Dirt container of a pool robot, lifted out from above by its owner.
- Datum: x from the middle, y rearward from mid-wheelbase, z from the floor; mm.
- Hold 3.5 litres; keep back grit of 0.15 mm at 18 m³/h; lose no dirt when lifted.
- Inlet from below: spigot 181 x 35, centred at y -98, rising from a ledge at z 52 to z 57.
- Room: x ±128, y -133 to 100. A 6.5 mm cable runs through it from front to rear at x -119, z 186. Behind y -44 the floor is a shelf rising 25° rearward, its top at z 104 at y -35. Water must get away round the sides and below.
- Two rests under the rear: x ±93 to 96, y 61 to 79.
- Shell opening at z 199: x ±110.8, y -130.8 to 96.8; a stretched-on seal lies on it.
- Carrying bail: 5 mm pins at x ±114, y -40, z 216.
- A snap-on cover closes the top at z 208; a rubber flap closes the inlet.
- 30,000 a year.

PP is moulded over three woven PP meshes that lie on the core, so no frame or glue holds them. The side and floor windows open about 380 cm². At 18 m³/h, water passes them at only 0.13 m/s.

The walls are 2.2 mm with 1° of draft. Behind the inlet the floor steps up and follows the shelf at 25°. That leaves a water gap under the mesh and 18 mm at each side. The cable in the gap at x -119 clears the canister by 6 mm and runs just above the windows.

The inlet continues inside as a chimney up to z 104, with five pegs on its back edge for the flap. Dirt that settles beside the chimney can't run back when the canister is lifted. The volume is about 4.1 litres.

A rim at the top and short beads on both sides keep the seal in place. Two ears carry the bail's pins, and each has a window for the cover's tongue.

The model, in FreeCAD:

```python
"""Canister."""

import math
import FreeCAD as App
import Part
from FreeCAD import Vector

WALL = 3.0
DRAFT = 1.0
THROAT, THROAT_Z = (88, -113, -83), 52  # half width, front, back
CAN_X, CAN_FRONT, CAN_BACK, CAN_TOP, CAN_WALL = 110, -130, 96, 208, 2.2
CAN_STEP = (-44, 108)
CAN_RIM = (2.5, 2.4)
COLLAR_LIP = [(-0.4, 205.6), (2.2, 205.6), (2.2, 202.4), (5.6, 199.4), (4.9, 198.7), (1.4, 201), (-0.4, 201)]  # out from the canister's wall, z
CHIMNEY_Z, FLAP_T, FLAP_PEGS, FLAP_BAR = 104, 2, (-72, -36, 0, 36, 72), (176, 6, 2)
MESH_T, MESH_LAP = 0.5, 4
BAIL_AT = (-40, 216.2)
BAIL_X = 114
BAIL_PIN = (5, 12)
EAR_W = 30
COVER_TONGUE = (9, 0.7)
PUMP_SLOPE = 25

XY = App.Placement()
XZ = App.Placement(Vector(0, 0, 0), App.Rotation(Vector(1, 0, 0), 90))  # normal -y
YZ = App.Placement(Vector(0, 0, 0), App.Rotation(Vector(1, 1, 1), 120))  # normal +x


def tan(degrees):
    return math.tan(math.radians(degrees))


def outline(corners, grow=0.0):
    """A closed outline through corners (u, v) or (u, v, radius), moved outward by grow."""
    p = [Vector(c[0], c[1], 0) for c in corners]
    hand = math.copysign(1, sum(a.x * b.y - a.y * b.x for a, b in zip(p, p[1:] + p[:1])))
    ends = []
    for k, c in enumerate(corners):
        a, b = (p[k] - p[k - 1]).normalize(), (p[(k + 1) % len(p)] - p[k]).normalize()
        out = (Vector(a.y, -a.x, 0) + Vector(b.y, -b.x, 0)) * (hand / (1 + a.dot(b)))
        tip, turn = p[k] + out * grow, math.atan2(a.cross(b).z, a.dot(b))
        if len(c) > 2 and c[2]:
            r = max(c[2] + grow * math.copysign(1, turn * hand), 0.2)
            leg = r * math.tan(abs(turn) / 2)
            middle = tip + (b - a).normalize() * (r * (1 / math.cos(turn / 2) - 1))
            ends.append((tip - a * leg, middle, tip + b * leg))
        else:
            ends.append((tip,))
    edges = []
    for here, there in zip(ends, ends[1:] + ends[:1]):
        if len(here) > 1:
            edges.append(Part.Arc(*here).toShape())
        if (there[0] - here[-1]).Length > 1e-4:
            edges.append(Part.LineSegment(here[-1], there[0]).toShape())
    return Part.Wire(edges)


def oblong(u0, u1, v0, v1, r=0):
    return [(u0, v0, r), (u1, v0, r), (u1, v1, r), (u0, v1, r)]


def prism(corners, a, b, plane=XY, draft=0.0, grow=0.0):
    """The outline pulled from a to b along the plane's normal, narrowing by the draft."""
    low, high = (plane * App.Placement(Vector(0, 0, w), App.Rotation()) for w in (a, b))
    foot = outline(corners, grow).transformed(low.toMatrix())
    if not draft:
        return Part.Face(foot).extrude(high.Base - low.Base)
    head = outline(corners, grow - abs(b - a) * tan(draft)).transformed(high.toMatrix())
    return Part.makeLoft([foot, head], True, True)


def across(corners, x0, x1, draft=0.0, grow=0.0):
    """A side profile (y, z) pulled along x."""
    return prism(corners, x0, x1, YZ, draft, grow)


def along(corners, y0, y1, draft=0.0, grow=0.0):
    """A front profile (x, z) pulled along y."""
    return prism(corners, -y0, -y1, XZ, draft, grow)


def brick(x0, x1, y0, y1, z0, z1, draft=0.0, r=0):
    return prism(oblong(x0, x1, y0, y1, r), z0, z1, draft=draft)


def rod(at, d, length, way=(0, 0, 1), draft=0.0):
    """A round pin or hole from at, narrowing by the draft."""
    if not draft:
        return Part.makeCylinder(d / 2, length, Vector(*at), Vector(*way))
    return Part.makeCone(d / 2, d / 2 - length * tan(draft), length, Vector(*at), Vector(*way))


def turned(profile):
    """A profile (r, z) revolved about z."""
    face = Part.Face(outline(profile).transformed(XZ.toMatrix()))
    return face.revolve(Vector(0, 0, 0), Vector(0, 0, 1), 360)


def both(*shapes):
    """Shapes of the left side with their images on the right."""
    return [s for shape in shapes for s in (shape, shape.mirror(Vector(0, 0, 0), Vector(1, 0, 0)))]


def can_floor(y):
    return CAN_STEP[1] + (y - CAN_STEP[0]) * tan(PUMP_SLOPE)


CAN_LEAN = (CAN_TOP - THROAT_Z) * tan(DRAFT)
SIDE_WINDOWS = [[(-114, 70, 6), (-66, 70, 6), (-60, 114, 6), (-60, 180, 6), (-116, 180, 6)], [(-48, 122, 6), (66, 175, 2), (66, 180, 2), (-48, 180, 6)]]
FLOOR_WINDOWS = [(-86, -5), (5, 86)]
FLOOR_SPAN = (-28, 82)
FLOOR_WALL = App.Placement(Vector(0, CAN_STEP[0], CAN_STEP[1] + CAN_WALL / math.cos(math.radians(PUMP_SLOPE))), App.Rotation(Vector(1, 0, 0), PUMP_SLOPE))


def can_room(wall=0.0):
    profile = [(CAN_FRONT - 0.35, CAN_TOP + 20), (CAN_FRONT + CAN_LEAN, THROAT_Z, 6), (CAN_STEP[0] - 8, THROAT_Z, 6), (*CAN_STEP, 10), (CAN_BACK - 0.6, can_floor(CAN_BACK - 0.6), 6), (CAN_BACK + 0.35, CAN_TOP + 20)]
    plan = prism(oblong(-CAN_X, CAN_X, CAN_FRONT - 0.3, CAN_BACK + 0.3, 10), CAN_TOP, 40, draft=DRAFT, grow=-wall)
    return across(profile, -130, 130, grow=-wall).common(plan)


def chimney(wall=0.0):
    half, front, back = THROAT
    return prism(oblong(-half, half, front, back, 6), THROAT_Z - (wall < CAN_WALL), CHIMNEY_Z - CAN_WALL + wall, draft=DRAFT, grow=2.8 + wall)


CAN_PLAN = oblong(-CAN_X, CAN_X, CAN_FRONT, CAN_BACK, 10)
SIDE_MESH = [(y, z - CAN_TOP, 4) for y, z in [(-118, 66), (-62, 66), (-56, 112), (70, 172), (70, 184), (-119.5, 184)]]
FLOOR_MESH = oblong(-FLOOR_WINDOWS[1][1] - MESH_LAP, FLOOR_WINDOWS[1][1] + MESH_LAP, *((y - CAN_STEP[0] + s * MESH_LAP) / math.cos(math.radians(PUMP_SLOPE)) for y, s in zip(FLOOR_SPAN, (-1, 1))), 6)
SIDE_MESH_AT = [App.Placement(Vector(s * (CAN_X - CAN_WALL), 0, CAN_TOP), App.Rotation(Vector(0, 1, 0), s * DRAFT) * YZ.Rotation) * App.Placement(Vector(0, 0, -MESH_T * (s < 0)), App.Rotation()) for s in (1, -1)]
FLOOR_MESH_AT = FLOOR_WALL * App.Placement(Vector(0, 0, -MESH_T), App.Rotation())


def meshes():
    """The three filter meshes as they lie on the mould's core, flush with the inside of the walls."""
    return [make_side_mesh().transformed(place.toMatrix()) for place in SIDE_MESH_AT] + [make_floor_mesh().transformed(FLOOR_MESH_AT.toMatrix())]


def can_ear():
    """The left ear, with the bail's hole and the window that the cover snaps into."""
    (y, z), inner = BAIL_AT, CAN_X - CAN_WALL
    blade = across([(y - EAR_W / 2, CAN_TOP - 1), (y + EAR_W / 2, CAN_TOP - 1), (y + 6, z + 6.5, 6), (y - 6, z + 6.5, 6)], inner - 1, inner + WALL, DRAFT)
    boss = rod((inner, y, z), 11, BAIL_X - 0.4 - inner, (1, 0, 0), DRAFT)
    window = brick(inner - 2, BAIL_X, y - COVER_TONGUE[0] / 2 - 0.4, y + COVER_TONGUE[0] / 2 + 0.4, CAN_TOP, CAN_TOP + CAN_WALL + 0.1)
    room = can_room(CAN_WALL).fuse(brick(0, inner + 0.001, y - 20, y + 20, CAN_TOP, z + 10, -DRAFT))
    return blade.fuse(boss).removeSplitter().cut([room, window, rod((inner - 1, y, z), BAIL_PIN[0] + 0.25, 9, (1, 0, 0))])


def make_side_mesh():
    # Woven PP of 100 micrometres, drawn as a plain sheet
    return prism(SIDE_MESH, 0, MESH_T)


def make_floor_mesh():
    return prism(FLOOR_MESH, 0, MESH_T)


half, front, back = THROAT
wide, high = CAN_RIM
seal_foot = COLLAR_LIP[-1][1]
bead = [(CAN_X - 1, seal_foot), (CAN_X + 0.7, seal_foot - 0.05), (CAN_X + 0.7, seal_foot - 0.5), (CAN_X - 1, seal_foot - 2.2)]
can = can_room()
can = can.fuse(prism(CAN_PLAN, CAN_TOP, CAN_TOP - high, draft=DRAFT, grow=wide)).removeSplitter()
can = can.fuse(both(*(along(bead, y - 15, y + 15) for y in (-95, 45)))).removeSplitter()
can = can.cut(can_room(CAN_WALL))
can = can.fuse(both(can_ear())).removeSplitter()
can = can.fuse(chimney(CAN_WALL)).removeSplitter()
can = can.cut([chimney(), brick(-half + 1, half - 1, front - 1, back - 4, 90, 110, r=4)])
peg = turned([(0, -1), (1.6, -1), (1.6, FLAP_T), (1.55, FLAP_T + FLAP_BAR[2]), (1.1, FLAP_T + FLAP_BAR[2] + 0.6), (0, FLAP_T + FLAP_BAR[2] + 0.6)])
can = can.fuse([peg.translated(Vector(x, back - 0.2, CHIMNEY_Z)) for x in FLAP_PEGS]).removeSplitter()
can = can.cut(both(*(across(w, CAN_X - 8, CAN_X + 60) for w in SIDE_WINDOWS)) + [brick(x0, x1, *FLOOR_SPAN, 100, 190, r=6) for x0, x1 in FLOOR_WINDOWS])
can = can.cut(meshes())

result = can.removeSplitter()
Part.show(result)
```
